- Carries a rubber buffer that stops a loaded pallet at the end of its track; two share the hit.
- Neighbour: a cross beam of slotted profile, 40 wide on top, with corners of 4 mm radius. Datum: the middle of its top face.
- Beam slots, 8 mm wide and 12.5 deep: one along the middle of the top, one along the face toward the pallet, 20 below the top. M8 nuts fill them from 2.6 to 10.6 deep.
- Buffer: 30 across, 25 long, with an M8 stud 15 long. It stands on the face toward the pallet, over the slot.
- Hit: 10 kg at up to 0.23 m/s, about 270 N a buffer.
- The buffer must not creep along the beam.
- 80 a year.

Screwed straight into the slot, the buffer's 15 mm stud would hit the bottom at 12.5 before the rubber was tight. It needs something under it, and it also needs a second hold against creeping along the slot. A small angle over the beam's edge does both.

It is 4 mm S235, laser cut, bent and blackened. The plate under the buffer leaves 11 mm of stud, which passes the whole nut and stops 1.5 short of the slot's floor. The other leg lies on top of the beam with its own M8 screw. Both holes are 9 mm.

The inside bend radius is 4 mm, the same as the beam's corner, so both legs lie flat. The angle is 40 mm wide and its upright leg reaches 38 down, which backs the 30 mm buffer all round. The 270 N presses this leg against the beam and hardly bends it.

CAD program (build123d, mm):

```python
"""End stop. Its buffer's stud passes through it into a slot nut of the beam."""

from build123d import *

GRID = 40
HALF = GRID / 2
CLEAR = {4: 4.5, 5: 5.5, 6: 6.6, 8: 9, 10: 11, 12: 13, 16: 17}
END_STOP_T = 4
END_STOP_W = 40
X, Y, Z = Vector(1, 0, 0), Vector(0, 1, 0), Vector(0, 0, 1)


def spot(origin, z=Z, x=None):
    """A place with its z (and x) axis along the given directions."""
    z = Vector(z)
    return Location(Plane(origin, x_dir=x or (Y if abs(z.X) > 0.9 else X), z_dir=z))


def bent_section(line, t, r):
    """Section of a bent strip in the XZ plane: the metal lies to the left of line, and bends with the inside radius r."""
    corners = [Vector(*p) for p in line]
    ways = [(b - a).normalized() for a, b in zip(corners, corners[1:])]
    lefts = [Z.cross(w) for w in (ways[0], *ways, ways[-1])]
    other = [p + (a + b) * (t / (1 + a.dot(b))) for p, a, b in zip(corners, lefts, lefts[1:])]
    with BuildSketch(Plane.XZ) as section:
        Polygon(*corners, *other[::-1], align=None)
        for k in range(1, len(corners) - 1):
            inside, outside = (other[k], corners[k]) if ways[k - 1].cross(ways[k]).Z > 0 else (corners[k], other[k])
            fillet(section.vertices().sort_by_distance(inside)[0], r)
            fillet(section.vertices().sort_by_distance(outside)[0], r + t)
    return section.sketch


with BuildPart() as stop:
    extrude(bent_section([(-HALF, -HALF - 18), (-HALF, 0), (HALF - 2, 0)], END_STOP_T, END_STOP_T), END_STOP_W / 2, both=True)
    Hole(CLEAR[8] / 2)
    with Locations(spot((-HALF, 0, -HALF), X)):
        Hole(CLEAR[8] / 2)

result = stop.part
```
